An indoor micro quadcopter holds each 7 × 20 mm motor upright on a swinging arm, 24 mm from an M2 pivot, clamped between two plates 9.5 mm apart; the floor is 13.1 mm below the upper plate, and 400 arms a year are needed, alike for all corners. A 4 mm pilot rises 2.7 mm from the lower plate, at two corners with a 120° stop sector of 3.75 mm radius that must allow 80° of swing, while at the other two a lip 2.1 mm deep under the upper plate, starting 4.7 mm from the pivot, stops the open arm 3 mm beside its centreline and a seat of 5.4 mm radius in the lower plate takes its folded end. It bears 0.24 N of thrust and a finger's 10 N at the motor, and leads the motor's two 0.7 mm wires and 3.4 × 3.1 × 1.2 mm plug from under the motor to below the arm beside the pivot.

Only friction keeps the motor in. I print the arm in PETG and drill the cup to 6.9 mm H9, which is 0.064 to 0.10 mm tight on the can. Flutes 0.2 mm deep leave five ribs and a ring for the drill to trim. A 2.4 mm slit makes the cup springy and lets the wires up.

The wires lie in a groove 1.7 mm deep and drop through a 4.6 × 2.4 mm slot just outside the root, which also passes the plug edgeways.

The foot has a 4.5 mm recess for the pilot and a 200° groove for the sector, giving 80° of swing. At the top the root narrows to 8.8 mm to clear the lip, which stops a square shoulder of the beam.

The arm prints on its top face, with layers along the beam. Below its 0.3 mm ledge the cup closes in a 45° cone, so it needs no support. At 10.2 mm across and 11.9 mm tall the cup fits its seat and clears the floor.

The part in CadQuery (millimetres):

```python
"""Arm. The pivot is the origin and the top face z = 0; the beam runs along x."""

import math

import cadquery as cq

ARM_LENGTH = 24
PLATE_GAP = 9.5
PIVOT_HOLE = 2.2  # clearance for M2
LEAD_IN = 0.4  # where the pivot screw enters
PILOT_D, PILOT_H, PILOT_PLAY, STOP_R, STOP_GROOVE = 4, 2.7, 0.25, 3.75, 200  # on the bottom plate, inside the arms' roots; the groove in degrees
LIP_H, LIP_PLAY = 2.1, 0.3
ROOT_D, CUP_D, CUP_H, CUP_ROUND = 10, 10.2, 11.9, 1.2
BEAM_ROOT, BEAM_TIP, BEAM_H, BEAM_ROUND, BEAM_BLEND = 5.6, 8, 5.1, 1, 6
BED_CHAMFER = 0.5  # the soft top edges lie on the printer's bed and are chamfered
GROOVE_W, GROOVE_H = 2.4, 1.7
NECK_D, SHOULDER = 8.8, 5.3  # the top of the root behind the lip, and the beam's square length under the plate
LEAD_SLOT = 4.6  # through the beam next to the root; a motor's plug passes it
CUP_BORE, CUP_DEPTH, CUP_LEDGE, CUP_OPENING, SLIT_LENGTH = 6.9, 9.3, 0.3, 3.6, 12.5  # grips a 7 mm can
RIBS, FLUTE_D, FLUTE_DEPTH, FLUTE_LENGTH = 5, 4.6, 0.2, 8.3  # ribs in the bore


def beam(height):
    outline = [(0, -BEAM_ROOT / 2), (ARM_LENGTH, -BEAM_TIP / 2), (ARM_LENGTH, BEAM_TIP / 2), (0, BEAM_ROOT / 2)]
    return cq.Workplane("XY").polyline(outline).close().extrude(-height)


def sector(radius, start, end):
    first, middle, last = (
        (radius * math.cos(math.radians(a)), radius * math.sin(math.radians(a)))
        for a in (start, (start + end) / 2, end)
    )
    return cq.Workplane("XY", origin=(0, 0, -PLATE_GAP)).lineTo(*first).threePointArc(middle, last).close()


cup = cq.Workplane("XY", origin=(ARM_LENGTH, 0, 0)).circle(CUP_D / 2)
arm = (
    beam(BEAM_H)
    .union(cup.extrude(-BEAM_H))
    .edges("|Z")
    .filter(lambda e: ARM_LENGTH / 2 < e.Center().x < ARM_LENGTH)
    .fillet(BEAM_BLEND)
)
arm = arm.faces("<Z").edges("not <X").fillet(BEAM_ROUND)
arm = arm.union(cq.Workplane("XY", origin=(ARM_LENGTH, 0, 0)).circle(CUP_D / 2).extrude(-CUP_H))
arm = arm.faces("<Z").edges().fillet(CUP_ROUND)
arm = arm.faces(">Z").edges().chamfer(BED_CHAMFER)

# a square shoulder meets the lip over its whole depth
arm = arm.union(beam(LIP_H).intersect(cq.Workplane("XY").box(2 * SHOULDER, ROOT_D, 3 * LIP_H)))

# the root, with a neck that leaves room for a stout lip
root, neck, clear = ROOT_D / 2, NECK_D / 2, LIP_H + LIP_PLAY
arm = arm.union(
    cq.Workplane("XZ")
    .polyline([(0, 0), (0, -PLATE_GAP), (root, -PLATE_GAP), (root, neck - root - clear), (neck, -clear), (neck, 0)])
    .close()
    .revolve(360, (0, 0, 0), (0, 1, 0))
)

# the motor's seat: lead-in, bore, ledge and a cone to the opening
bore, opening = CUP_BORE / 2, CUP_OPENING / 2
arm = arm.cut(
    cq.Workplane("XZ", origin=(ARM_LENGTH, 0, 0))
    .polyline([
        (0, 0),
        (0, -CUP_H),
        (opening, -CUP_H),
        (opening, opening - bore + CUP_LEDGE - CUP_DEPTH),
        (bore - CUP_LEDGE, -CUP_DEPTH),
        (bore, -CUP_DEPTH),
        (bore, -CUP_LEDGE),
        (bore + CUP_LEDGE, 0),
    ])
    .close()
    .revolve(360, (0, 0, 0), (0, 1, 0))
)

# flutes leave ribs, and a ring above the ledge, that bite on the can
flute = (
    cq.Workplane("XY", origin=(ARM_LENGTH - (bore + FLUTE_DEPTH - FLUTE_D / 2), 0, 0))
    .circle(FLUTE_D / 2)
    .extrude(-FLUTE_LENGTH)
)
for i in range(RIBS):
    arm = arm.cut(flute.rotate((ARM_LENGTH, 0, 0), (ARM_LENGTH, 0, 1), i * 360 / RIBS))

# the slit lets the leads up beside the can, and makes the cup a spring; the slot lets them down again before the root
arm = arm.cut(
    cq.Workplane("XY", origin=(ARM_LENGTH - SLIT_LENGTH / 2, 0, 0)).slot2D(SLIT_LENGTH, GROOVE_W).extrude(-CUP_H)
)
arm = arm.cut(
    cq.Workplane("XY", origin=(root + LEAD_SLOT / 2, 0, 0))
    .rect(LEAD_SLOT, GROOVE_W)
    .extrude(-CUP_H)
    .edges("|Z")
    .fillet(GROOVE_W / 4)
)

# the groove joins them, and ends short of the clamped face
arm = arm.cut(
    cq.Workplane("XY", origin=(root + LEAD_SLOT / 2, 0, -GROOVE_H))
    .box(ARM_LENGTH - root - LEAD_SLOT / 2, GROOVE_W, GROOVE_H, centered=(False, True, False))
)

# room in the foot for the pilot and its stop
room = PILOT_H + PILOT_PLAY
arm = arm.cut(cq.Workplane("XY", origin=(0, 0, -PLATE_GAP)).circle(PILOT_D / 2 + PILOT_PLAY).extrude(room))
arm = arm.cut(sector(STOP_R + PILOT_PLAY, 180 - STOP_GROOVE / 2, 180 + STOP_GROOVE / 2).extrude(room))

# the pivot hole, countersunk from the foot
seat, hole = room - PLATE_GAP, PIVOT_HOLE / 2
arm = arm.cut(
    cq.Workplane("XZ")
    .polyline([(0, seat), (hole + LEAD_IN, seat), (hole, seat + LEAD_IN), (hole, 0), (0, 0)])
    .close()
    .revolve(360, (0, 0, 0), (0, 1, 0))
)

result = arm
```
